Two of these plates, with inner faces 8 mm apart, form the frame of a small radio-controlled motorcycle; 6,000 are needed a year. Positions are (x, z) in mm, rearward from the front axle and up from the floor. Posts with 3 mm spigots, 1.2 mm long, stand at (57.1 and 85.1, 89.7 and 74.3), (90, 84.5), (90, 61.5), (90, 53.4), (62.4, 41) and (61, 62.8), and one with a 4 mm spigot at (77.5, 64). M2 screws pass at (29.4, 71.4), (32.9, 80.7), (42.9, 79.9, 83.3 and 86.7), (48, 73.3) and (58, 56.5), and a 1.5 mm wire at (36.3, 87). A 5 mm pivot sleeve sits at (92.7, 43.6). A 20 mm motor crosses at (75.9, 48.4), and two servo cases, 23 x 12, at (71.1, 89.7 and 74.3), with leads leaving their front ends. A hard landing puts 37 N on the plate at (90, 84.5).

The plate is flat and full of openings, so it is laser-cut from 7075-T6; the post holes and the pivot are then drilled in one jig, so that both plates line up. At 1.5 mm it is 0.3 mm thicker than the spigots are long, and a screw head clamps the plate, not the spigot's end. The landing load presses on the spigot hole with 37 / (3 x 1.2) = 10 MPa, so stiffness matters more than strength.

Spigot holes have 0.05 mm of play. The servo windows are 0.4 mm larger than the cases and leave a 3 mm web between them; a notch at the front of each lets the lead through. The motor's 20.6 mm hole would just touch the plate's lower edge at z 38.1. A web there would have no thickness, so the hole is opened downward, 14 mm wide.

The model, in FreeCAD:

```python
"""Side plate, drawn flat: x runs rearward from the front axle, y is the height above the floor (the brief's z), and z runs through the thickness."""

import math
import FreeCAD as App
import Part
from FreeCAD import Vector

M2_HOLE = 2.1
PIVOT, PIVOT_BORE = (92.7, 43.6), 5  # swingarm and countershaft
MODULE = 0.5
PINION_TEETH = 20
SPUR_TEETH = 50
MESH, MESH_ANGLE = MODULE * (PINION_TEETH + SPUR_TEETH) / 2, 164
MOTOR = (PIVOT[0] + MESH * math.cos(math.radians(MESH_ANGLE)), PIVOT[1] + MESH * math.sin(math.radians(MESH_ANGLE)))
PLATE = 1.5
PLATE_OUTLINE = [(25, 68, 2.5), (35.8, 94.4, 1), (53.6, 94.4, 2), (58, 99, 3), (84.5, 99, 4), (89, 88.5, 2), (92.8, 86.5, 2), (92.8, 82, 2), (89.3, 79, 2),
                 (89.3, 67, 2), (92.8, 64, 2), (92.8, 51, 2), (97.5, 46.5, 3), (97.5, 38.1, 3), (58.5, 38.1, 1), (58.5, 50, 3), (54.8, 55, 3), (54.8, 70, 2),
                 (33.5, 70, 2), (31.5, 68, 1)]
SERVO_X, STEER_SERVO_Z, BRAKE_SERVO_Z = 71.1, 89.7, 74.3
SERVO_L = 23
SERVO_W = 12
SERVO_PITCH = 28
LEAD_NOTCH = (1.5, 3.6)
EARS = {z: [(SERVO_X + k * SERVO_PITCH / 2, z) for k in (-1, 1)] for z in (STEER_SERVO_Z, BRAKE_SERVO_Z)}
TAIL_UPPER, TAIL_LOWER = (90, 84.5), (90, 61.5)
RAIL_REAR, RAIL_FRONT = (90, 53.4), (62.4, 41)
FRONT_POST_AT, MID_POST_AT, ROD_POST_AT = (29.4, 71.4), (61, 62.8), (77.5, 64)
HEAD_SCREW_AT = (32.9, 80.7)
BLOCK_SCREWS = [(42.9, z) for z in (86.7, 83.3, 79.9)]
TRAY_SCREWS = [(48, 73.3), (58, 56.5)]
BAR_ROOT, BAR_WIRE = (36.3, 87), 1.5
POSTS = [*EARS[STEER_SERVO_Z], *EARS[BRAKE_SERVO_Z], TAIL_UPPER, TAIL_LOWER, RAIL_REAR, RAIL_FRONT, MID_POST_AT]
POST_SPIGOT = 3
PILLAR_SPIGOT = 4
SPIGOT_PLAY = 0.05
PLATE_HOLES, SPARE_HOLE = [FRONT_POST_AT, HEAD_SCREW_AT, *BLOCK_SCREWS, *TRAY_SCREWS], (83.5, 62)
MOTOR_D = 20


def prism(edges):
    return Part.Face(Part.Wire(edges)).extrude(Vector(0, 0, PLATE))


def outline(corners, r=1):
    """A polygon with round corners: radius r, or a corner's own third number."""
    points, turns = [Vector(c[0], c[1], 0) for c in corners], []
    for k, p in enumerate(points):
        a, b = points[k - 1] - p, points[(k + 1) % len(points)] - p
        half = a.getAngle(b) / 2
        radius = corners[k][2] if len(corners[k]) > 2 else r
        # a round takes at most about half of each side
        back = min(radius / math.tan(half), 0.49 * a.Length, 0.49 * b.Length)
        a.normalize()
        b.normalize()
        middle = (a + b).normalize()
        crown = p + middle * (back * (1 - math.sin(half)) / math.cos(half))
        turns.append((p + a * back, crown, p + b * back))
    edges = []
    for turn, after in zip(turns, turns[1:] + turns[:1]):
        edges.append(Part.Arc(*turn).toShape())
        edges.append(Part.LineSegment(turn[2], after[0]).toShape())
    return prism(edges)


def circles(centres, d):
    return [Part.makeCylinder(d / 2, PLATE, Vector(x, y, 0)) for x, y in centres]


def oblong(x0, x1, y0, y1, r):
    return outline([(x0, y0), (x1, y0), (x1, y1), (x0, y1)], r)


def motor_mouth(r, half_width, bottom):
    """The motor's round seat, open downward through a slot."""
    x, y = MOTOR
    shoulder = y - math.sqrt(r ** 2 - half_width ** 2)
    right, left = Vector(x + half_width, shoulder, 0), Vector(x - half_width, shoulder, 0)
    low_left, low_right = Vector(x - half_width, bottom, 0), Vector(x + half_width, bottom, 0)
    return prism([
        Part.Arc(right, Vector(x, y + r, 0), left).toShape(),
        Part.LineSegment(left, low_left).toShape(),
        Part.LineSegment(low_left, low_right).toShape(),
        Part.LineSegment(low_right, right).toShape(),
    ])


plate = outline(PLATE_OUTLINE)
cuts = [motor_mouth((MOTOR_D + 0.6) / 2, 7, 30)]
for z, way in ((STEER_SERVO_Z, 1), (BRAKE_SERVO_Z, -1)):
    half_l, half_w = SERVO_L / 2 + 0.2, SERVO_W / 2 + 0.2
    cuts.append(oblong(SERVO_X - half_l, SERVO_X + half_l, z - half_w, z + half_w, 1))
    front, edge = SERVO_X - half_l, z + way * half_w
    cuts.append(oblong(front - LEAD_NOTCH[0], front + 2, edge, edge - way * LEAD_NOTCH[1], 0.8))
cuts += circles(PLATE_HOLES, M2_HOLE)
cuts += circles(POSTS, POST_SPIGOT + SPIGOT_PLAY)
cuts += circles([ROD_POST_AT], PILLAR_SPIGOT + SPIGOT_PLAY)
cuts += circles([BAR_ROOT, SPARE_HOLE], BAR_WIRE + 0.1)
cuts += circles([PIVOT], PIVOT_BORE)

result = plate.cut(cuts).removeSplitter()
Part.show(result)
```
